- Joins a finger to the palm of a prosthetic hand. It is the knuckle's pivot, and it also opens the finger again.
- Datum: the knuckle axis; x toward the finger, z to the back.
- Palm: a solid wall 2.5 mm behind the axis, reached only from the front. A cord channel runs in it, its top 4 mm under the axis.
- Finger: its end starts 2.5 mm ahead of the axis. It is 12 mm wide on the smallest finger, and open to work from the side.
- Motion: 45° of closing, many times a day, with 100 N mm at most at full bend.
- A finger of 19 g, its weight 40 mm out, may sag by 5° at most.
- The closing cord presses finger and palm together with 68 N, or 340 N if the other digits take none.
- 200 a year, scaled to each wearer.

Pivot and spring in one piece means rubber: polyurethane of 95 Shore A, about 45 MPa. Sizes change with each wearer, so I cut the profile from 10 mm sheet, without a mould.

The web is 2.6 mm thick and 6.6 long: 45 × 10 × 2.6³ / (12 × 6.6) = 100 N mm/rad. It asks 79 N mm at 45°, and the finger's 7.5 N mm bend it by 4.3°. The cord's 68 N squeeze it by 68 × 6.6 / (45 × 26) = 0.4 mm; 340 N would take 2 mm, which needs a test.

The finger end is a 5.4 mm round bead, which slides into a keyhole from the side. The palm can't be reached that way, so the other end is a foot, 4 mm thick and 10.2 long, that is pushed straight in. It has two pairs of barbs, 0.6 mm high, with ramps toward its nose and square backs. A 2.8 mm hole drilled under each pair lets the barbs close on the way in. Fillets of 0.6 mm ease the web into both ends.

CAD program (CadQuery, mm):

```python
"""Knuckle hinge."""

import cadquery as cq

KNUCKLE_HINGE = (5.4, 2.6, 10, 7.5, 1.2, 3.3)  # 100 N mm/rad: a finger's weight bends it by 4 degrees
HINGE_ROOT_R = 0.6  # between web and bead
FOOT_T = 4
FOOT_NOSE = 2.8
FOOT_BARB = 0.6
FOOT_NECK, FOOT_PITCH, FOOT_RAMP, FOOT_L = 2.2, 3.5, 3, 10.2  # from the web's end: to the first barb, on to the second, a ramp, the whole
FOOT_HOLE, FOOT_HOLE_AT = 2.8, 3


def foot(free):
    """The outline of a hinge's foot behind the joint."""
    side = [(0, FOOT_T / 2)]
    for barb in (FOOT_NECK, FOOT_NECK + FOOT_PITCH):
        side += [(barb, FOOT_T / 2), (barb, FOOT_T / 2 + FOOT_BARB), (barb + FOOT_RAMP, FOOT_T / 2)]
    side = [(-free - x, z) for x, z in side + [(FOOT_L, FOOT_NOSE / 2)]]
    return side + [(x, -z) for x, z in reversed(side)]


def foot_holes(free):
    """Where the holes in a hinge's foot lie along it."""
    return [-(free + FOOT_HOLE_AT + k * FOOT_PITCH) for k in range(2)]


bead, web, width, reach, lift, free = KNUCKLE_HINGE

web_body = (
    cq.Workplane("XZ")
    .center((reach - free) / 2, 0)
    .rect(reach + free, web)
    .extrude(width / 2, both=True)
)
bead_body = (
    cq.Workplane("XZ")
    .center(reach, lift)
    .circle(bead / 2)
    .extrude(width / 2, both=True)
)
foot_body = cq.Workplane("XZ").polyline(foot(free)).close().extrude(width / 2, both=True)
holes = (
    cq.Workplane("XZ")
    .pushPoints([(x, 0) for x in foot_holes(free)])
    .circle(FOOT_HOLE / 2)
    .extrude(width / 2, both=True)
)

# the web's four roots, at the bead and at the foot
roots = cq.selectors.BoxSelector(
    (-free - 0.05, -1, -web / 2 - 0.05),
    (reach - 0.05, 1, web / 2 + 0.05),
)

result = web_body.union(bead_body).union(foot_body).edges(roots).fillet(HINGE_ROOT_R).cut(holes)
```
